On each arm of a racing drone, one circuit board is screwed on top and another below, and this part goes between board and arm. Both boards are 67 x 22 mm with 1.5 mm corner radii and are held by two M2 screws 61 mm apart on the centre line, in 2.2 mm holes. The aluminium arm behind them tapers from 14 to 10 mm in width. The part must keep up to 21 V off the metal and pass 5 W from the upper board into the arm. It stays still, in dry air, under light screw pressure. With eight in an aircraft, 4,800 are needed a year.

Insulation and heat flow point to one material: glass-reinforced, heat-conducting silicone sheet, soft enough to fill the gaps under a board. At 0.5 mm, over roughly 800 mm² of arm, 5 W drops about 3 K across it if the sheet conducts 1 W/m K.

It follows the full 67 x 22 mm outline of the board. The arm lies 4 to 6 mm inside each long edge, so the pad still parts the board from the metal if it sits a little off line. The two holes are 3 mm, 0.4 mm wider all round than the board's, so a slightly shifted pad doesn't close over a screw hole.

One flat shape serves above and below the arm. At 4,800 a year a steel-rule die cuts it in one stroke, with no later work.

The model, in build123d:

```python
"""Insulator. A pad of heat-conducting silicone: it insulates each board from its arm, and makes the arm its heat sink.
x runs out along the arm from the aircraft's middle, so the pad starts 58.5 mm from the origin."""

from build123d import *

M2_CLEAR = 2.2
DOWELS_ALONG = (12, 33)
ARM_BOARD_SPAN, ARM_BOARD_W, ARM_BOARD_SCREWS, BOARD_R = (58.5, 125.5), 22, (61.5, 122.5), 1.5
FILM_T = 0.5
FILM_HOLE = 3
ARM_M2_HOLES, ARM_DOWELS = ([(along, 0) for along in places] for places in (ARM_BOARD_SCREWS, DOWELS_ALONG[1:]))


def arm_board_sketch(width, hole=M2_CLEAR):
    with BuildSketch() as board:
        with Locations((sum(ARM_BOARD_SPAN) / 2, 0)):
            RectangleRounded(ARM_BOARD_SPAN[1] - ARM_BOARD_SPAN[0], width, BOARD_R)
        with Locations(ARM_M2_HOLES):
            Circle(hole / 2, mode=Mode.SUBTRACT)
    return board.sketch


sketch = arm_board_sketch(ARM_BOARD_W, FILM_HOLE)
thickness = FILM_T

with BuildPart() as piece:
    extrude(sketch, thickness)

result = piece.part
```
